Close the left end of a small tin robot's torso and carry its left arm. Seen from the robot's right, with x forward and y up from the floor, the finished outline has corners (15, 19), (21.5, 25.5), (21.5, 42), (12.5, 62), (−13.5, 62), (−17, 58.5), (−18.5, 22.5) and (−15, 19) mm. The torso's folded 0.25 mm sheet runs round 0.28 mm inside that outline. It ends 19.2 mm from the middle plane and may be slotted. Its bottom is cut away for the legs between x = −13.2 and 13.2, from 6.5 mm off the middle plane outward; the left leg passes there, no farther out than 13.7 mm.

The arm turns on a 3.6 mm journal at (0, 46), free between 19.6 and 20.15 mm from the middle. A lug on the arm, 3.4 mm wide and 0.5 mm thick, stands 6.3 mm from that axis and reaches in to 18.8 mm. It works between 168 and 208 degrees, counted anticlockwise from forward, and must be stopped near 218. The arm weighs about 7 g. The closed torso isn't reopened; 50,000 are needed a year.

The panel has to close a box, bear a very light arm and stop its lug. Stamped 0.25 mm tinplate does all three, and at this volume a die pays.

The outer face lies 20 mm from the middle, so the sheet sits between the journal's two shoulders with 0.15 mm on each side. A 3 mm flange on every edge goes over the torso sheet and covers 2.2 mm of it, which hides the raw edge. Along the open bottom there is no sheet to cover; the flange stiffens the panel's edge there, and ends 3.3 mm clear of the leg. The flanges stop short of each corner, so the piece is only bent, never drawn.

Nine tabs, 2.4 mm wide, are spread over five of the faces and turn down into slots of the torso sheet. The lowest is bent in the die and locates the panel. The other eight stay straight until it is in place.

The journal's hole is 3.85 mm, for 0.25 mm of play. The lug runs in a 3.4 mm wide arc slot on the 6.3 mm radius, whose end centres lie at 150 and 218 degrees; the second end is the stop.

The model, in build123d:

```python
"""Left side."""

from math import atan2, cos, degrees, dist, radians, sin
from build123d import *

TIN = 0.25                  # tinplate
TAB_W, TAB_FOLD = 2.4, 1.8
SLOT_PLAY = 0.3
PLAY = 0.25                 # the pins of legs and arms in their holes
TORSO_BOTTOM = 19
TORSO_TOP = 62
TORSO = [(15, TORSO_BOTTOM), (21.5, 25.5), (21.5, 42), (12.5, TORSO_TOP), (-13.5, TORSO_TOP), (-17, 58.5), (-18.5, 22.5), (-15, TORSO_BOTTOM)]
GROIN, BELLY, CHEST, TOP, BACK = 0, 1, 2, 3, 5      # the faces that start at these corners
SIDE_TABS = {GROIN: [4.6], BELLY: [7], CHEST: [5, 16.5], TOP: [5.5, 21], BACK: [4.5, 18, 32]}
FLANGE = 3
FLANGE_R = 0.5
KEYHOLE_D = 7
ARM_SLOT_W, ARM_SLOT_ENDS = 3.4, (150, 218)
SHOULDER_Z, ARBOR_Z = 46, 33.5
LUG_R = 6.3
HUB_D = 3.6


def polar(radius, angle, centre=(0, 0)):
    return (centre[0] + radius * cos(radians(angle)), centre[1] + radius * sin(radians(angle)))


def bearing(a, b):
    return degrees(atan2(b[1] - a[1], b[0] - a[0]))


def inset(points, by, closed=True):
    """The corners of a line moved to its left: into an outline that runs anticlockwise."""
    moved = []
    for k, p in enumerate(points):
        before, after = bearing(points[k - 1], p), bearing(p, points[(k + 1) % len(points)])
        if not closed:
            before, after = after if k == 0 else before, before if k == len(points) - 1 else after
        half = ((after - before + 180) % 360 - 180) / 2
        moved.append(polar(by / cos(radians(half)), before + half + 90, p))
    return moved


def strip(points, thickness, radius):
    """The section of a sheet that is folded along this middle line, with this inside radius."""
    left, right = inset(points, thickness / 2, False), inset(points, -thickness / 2, False)
    with BuildSketch(mode=Mode.PRIVATE) as section:
        Polygon(*right, *left[::-1], align=None)
        for k in range(1, len(points) - 1):
            turns_left = sin(radians(bearing(points[k], points[k + 1]) - bearing(points[k - 1], points[k]))) > 0
            for corner, r in zip((left[k], right[k]) if turns_left else (right[k], left[k]), (radius, radius + thickness)):
                fillet(section.vertices().sort_by_distance((*corner, 0))[0], r)
    return section.sketch


ARBOR = (0, ARBOR_Z)
SHOULDER = (0, SHOULDER_Z)


def facet(edge, along=0.0, deep=0.0):
    """The plane of one face of the torso: x across the toy, y along the outline, z outward."""
    start, angle = TORSO[edge], bearing(TORSO[edge], TORSO[(edge + 1) % len(TORSO)])
    return Plane((*polar(deep, angle + 90, polar(along, angle, start)), 0), (0, 0, -1), (*polar(1, angle - 90), 0))


def make_torso_side(keyhole, folded=True):
    """A flanged side with its outer face on z = 0; its tabs are pushed down into the torso sheet's slots."""
    bend = FLANGE_R + TIN
    panel = inset(TORSO, bend)
    flange = strip([(bend, -TIN / 2), (TIN / 2, -TIN / 2), (TIN / 2, -FLANGE)], TIN, FLANGE_R)
    turn = -FLANGE - 1.5 * TIN
    tab = strip([(TIN / 2, 1 - FLANGE), (TIN / 2, turn), (TAB_FOLD - TIN, turn)], TIN, TIN)
    straight = strip([(TIN / 2, 1 - FLANGE), (TIN / 2, 1 - FLANGE - tab.area / TIN)], TIN, TIN)
    with BuildPart() as side:
        with BuildSketch():
            Polygon(*panel, align=None)
            with Locations(SHOULDER):
                Circle((HUB_D + PLAY) / 2, mode=Mode.SUBTRACT)
            SlotArc(Edge.make_three_point_arc(*[polar(LUG_R, a, SHOULDER) for a in (ARM_SLOT_ENDS[0], 180, ARM_SLOT_ENDS[1])]), ARM_SLOT_W, mode=Mode.SUBTRACT)
            if keyhole:
                with Locations(ARBOR):
                    Circle(KEYHOLE_D / 2, mode=Mode.SUBTRACT)
        extrude(amount=-TIN)
        for edge, (a, b) in enumerate(zip(panel, panel[1:] + panel[:1])):
            angle = bearing(a, b)
            inward, ahead = (*polar(1, angle + 90), 0), (*polar(1, angle), 0)
            with BuildSketch(Plane((*polar(bend, angle - 90, polar(SLOT_PLAY, angle, a)), 0), inward, ahead)):
                add(flange)
            extrude(amount=dist(a, b) - 2 * SLOT_PLAY)
            for along in SIDE_TABS.get(edge, []):
                with BuildSketch(Plane(facet(edge, along).origin, inward, ahead)):
                    add(tab if folded or edge == GROIN else straight)       # eight tabs are folded after fitting, and the lowest in the die
                extrude(amount=TAB_W / 2, both=True)
    return side.part


folded = True

with BuildPart() as side:
    add(mirror(make_torso_side(False, folded), Plane.XY, mode=Mode.PRIVATE))

result = side.part
```
